The base closes a benchtop centrifuge from below and keeps its mains wiring away from the motor. Heights are from the bench, positions from the rotor axis, y rearward. The housing ends at z 9 in an egg-shaped edge 162 mm wide with a 2.2 mm wall. Its four bosses, with 2.4 mm pilot holes, end at z 38 (x ±53, y −61) and z 50 (x ±53, y 43).

Two slots in its flat back (y 67.5) run up from that edge and must be closed below the parts in them: 19.8 mm wide at x 14.5, up to z 15.5, and 20.2 mm wide at x −15, up to z 16.1. The motor, 29 mm across, stands on the axis; mains leads run behind y 21, under a board whose lower face is at z 35.9. A 1.5 mm rubber sole wraps the outside, its underside at z 3. We need 20,000 a year.

It encloses mains wiring, so it is moulded in flame-retardant ABS, with everything drawn in one straight pull.

Four hollow pillars rise to the housing's bosses, so those bosses can stay short. Screws pass up through bores that start at 3.5 mm, and their heads sit in 6.6 mm recesses, 4.5 mm above the base's underside, clear of the bench.

A lip stands 2.5 mm above the seam, 0.3 mm inside the housing wall, and locates the two shells. Two tongues, at least 2 mm thick with 0.25 mm of play at each side, close the slots under rocker and inlet. Up to the lip's top at z 11.5, the tongues' inner faces stand at y 64.8, at least 0.1 mm inside the lip. If they leaned back from y 64.9 at the seam, a notch up to 0.13 mm wide and about 1.4 mm deep would stay open between each tongue and the lip, too thin for the mould's steel.

A 1.4 mm partition at y 20 separates the leads from the motor. It ends at z 34, 1.9 mm under the board, so it never props the board up. The tray is set in 1.5 mm at the seam to leave room for the sole's band.

The part in build123d (millimetres):

```python
"""Base."""

from functools import cache
from math import cos, radians, sin, tan
from build123d import *

half_w, nose, tail, mid_y, back_y, seam_z = 81, 99.5, 83.5, -5, 67.5, 9
side_lean, nose_lean, tail_lean, back_lean = 0.12, 0.28, 0.1, 0.04
wall, draft, play = 2.2, 0.7, 0.25
stud_h = 3
sole_t = 1.5
head_z = 9
clear = 3.3
base_z = stud_h + sole_t
front_screws, rear_screws = ([(x, y) for x in (-53, 53)] for y in (-61, 43))
case_screws = front_screws + rear_screws
front_screw_l, rear_screw_l, case_grip = 38, 50, 9
pillars = [(at, head_z + length - case_grip) for group, length in ((front_screws, front_screw_l), (rear_screws, rear_screw_l)) for at in group]
rocker_cut, inlet_cut = (14.5, 22, 19.8, 12.9), (-15, 24, 20.2, 15.7)
board_z = 37.5


def post(at, d, z0, z1, taper=draft):
    """A drafted boss or core pin: d across at z0, wider toward z1."""
    h = abs(z1 - z0)
    plane = Plane((*at, z0), z_dir=(0, 0, z1 - z0))
    return Solid.make_cone(d / 2, d / 2 + h * tan(radians(taper)), h, plane) if taper else Solid.make_cylinder(d / 2, h, plane)


def pad(at, w, l, z0, z1, taper=draft, turn=0):
    """A drafted rib or pocket: w by l at z0, wider toward z1."""
    h = abs(z1 - z0)
    grow = h * tan(radians(taper))
    wedge = Solid.make_wedge(w, h, l, -grow, -grow, w + grow, l + grow) if taper else Solid.make_box(w, h, l)
    return Pos(*at, z0) * Rot(Z=turn) * Rot(X=90 if z1 > z0 else -90) * Pos(-w / 2, 0, -l / 2) * wedge


def prism(points, x0, x1):
    """A side profile (y, z), drawn along X."""
    return Solid.extrude(Face(Wire.make_polygon([(x0, y, z) for y, z in points])), (x1 - x0, 0, 0))


def back_at(z):
    return back_y - back_lean * (z - seam_z)


def egg(z, inset, step, rise, blended):
    """The shell's outline as it is at rise above the seam; step shortens its nose."""
    a, front, rear = half_w - side_lean * rise - inset, nose - nose_lean * rise - inset - step, tail - tail_lean * rise - inset
    limit = back_at(seam_z + rise) - inset if blended else tail
    turns = [radians(t) for t in range(0, 360, 15)]
    points = [Vector(a * sin(t), min(mid_y + (rear if cos(t) > 0 else front) * cos(t), limit), z) for t in turns]
    return Wire([Edge.make_spline(points, periodic=True, parameters=list(range(len(points) + 1)))])


def tier(z0, z1, inset=0, step=0, flare=None, blended=False):
    """The egg from z0 to z1, leaning as the shell does, or upright and wider at z1 by flare."""
    ends = [(z0, inset, z0 - seam_z), (z1, inset, z1 - seam_z)] if flare is None else [(z0, inset, 0), (z1, inset - flare, 0)]
    body = Solid.make_loft([egg(z, i, step, rise, blended) for z, i, rise in ends], ruled=True)
    back = [(back_at(seam_z + rise) - i, z) for z, i, rise in ends]
    (ya, za), (yb, zb) = back
    return body if blended else body.split(Plane((0, ya, za), z_dir=(0, za - zb, yb - ya)))


def tray():
    """The base's outside below the seam."""
    return tier(base_z, seam_z, sole_t + 0.5, flare=0.5)


def head_recesses():
    return [post(at, 6.6, head_z, base_z) for at in case_screws]


@cache
def make_base():
    with BuildPart() as base:
        add([tray(), tier(seam_z, seam_z + 2.5, wall + 0.3)])
        add(tier(base_z + wall, seam_z + 3, 4.8, flare=0.2), mode=Mode.SUBTRACT)
        for x, z, w, h in (rocker_cut, inlet_cut):  # tongues that close the slots; they run into the lip up to its top, so that no notch stays between
            top = z - h / 2
            add(prism([(back_y, seam_z), (back_at(top), top), (back_at(top) - 2, top), (back_y - 2.7, seam_z + 2.5), (back_y - 2.7, seam_z)], x - w / 2 + play, x + w / 2 - play))
        add([post(at, 9.5, head_z + wall, base_z + 1) + post(at, 6.8, z, head_z, 0.5) for at, z in pillars])
        add(pad((4, 20), 52, 1.4, board_z - 3.5, base_z + 1, 0.5))  # a partition between the mains leads and the motor
        add([*head_recesses(), *(post(at, clear + 0.2, head_z, z, 0.5) for at, z in pillars)], mode=Mode.SUBTRACT)
    return base.part


result = make_base()
```
